In a small bellows, each moving wooden board hinges 1 mm away from a fixed wooden upright, and air leaks out at both ends of that gap. This part seals one end. Take the corner where the upright's flat face meets the plane of the board's side: the side runs 68 mm away from the upright, the upright's face runs at least 6 mm outward, and only a band 3 mm high is free on both, beside other glued leather. The board swings about 2.3° each way at 250 strokes a minute, round an axis up to 4.5 mm from the band's middle. The air is at 4 mbar. With four to a bellows, that is 96 a year.

The seal has to bend some 250 times a minute without loading the pump. The gap's width changes by only 4.5 × sin 2.3° = 0.2 mm each way, so thin leather can take it in its fold. I cut a strip of 0.5 mm leather, 3 mm wide to fill the free band, and fold it square.

The fold's outer radius is 1 mm, the same as the gap. The leather therefore crosses the gap as a free curve and lies flat for gluing on both sides of it.

The leg along the board is 12 mm long and gives 11 mm of glued length. The one on the upright is 5 mm long, with 4 mm glued, and stays within the free face. At 4 mbar the air's push on the open bit is negligible, so peeling at the fold is what the glue must resist.

The model, in CadQuery:

```python
"""Corner patch, drawn lying on its side. The origin is on the corner, at the middle of the band: x runs along the band's height, y along the board's side and z outward on the upright's face."""

import math
import cadquery as cq


def polar(r, angle, centre=(0, 0)):
    return centre[0] + r * math.cos(math.radians(angle)), centre[1] + r * math.sin(math.radians(angle))


PUMP_T = 9
SKIN_T = 0.5
SKIN_LAP = 3
PATCH_FOOT = 12
PATCH_H = 5
PATCH_W = PUMP_T - 2 * SKIN_LAP
t = SKIN_T
radius = SKIN_T
foot = PATCH_FOOT
height = PATCH_H
width = PATCH_W

r = radius + t
strip = (
    cq.Workplane("YZ")
    .moveTo(foot, 0)
    .lineTo(foot, t)
    .lineTo(r, t)
    .threePointArc(polar(radius, 225, (r, r)), (t, r))
    .lineTo(t, height)
    .lineTo(0, height)
    .lineTo(0, r)
    .threePointArc(polar(r, 225, (r, r)), (r, 0))
    .close()
    .extrude(width / 2, both=True)
)

result = strip
```
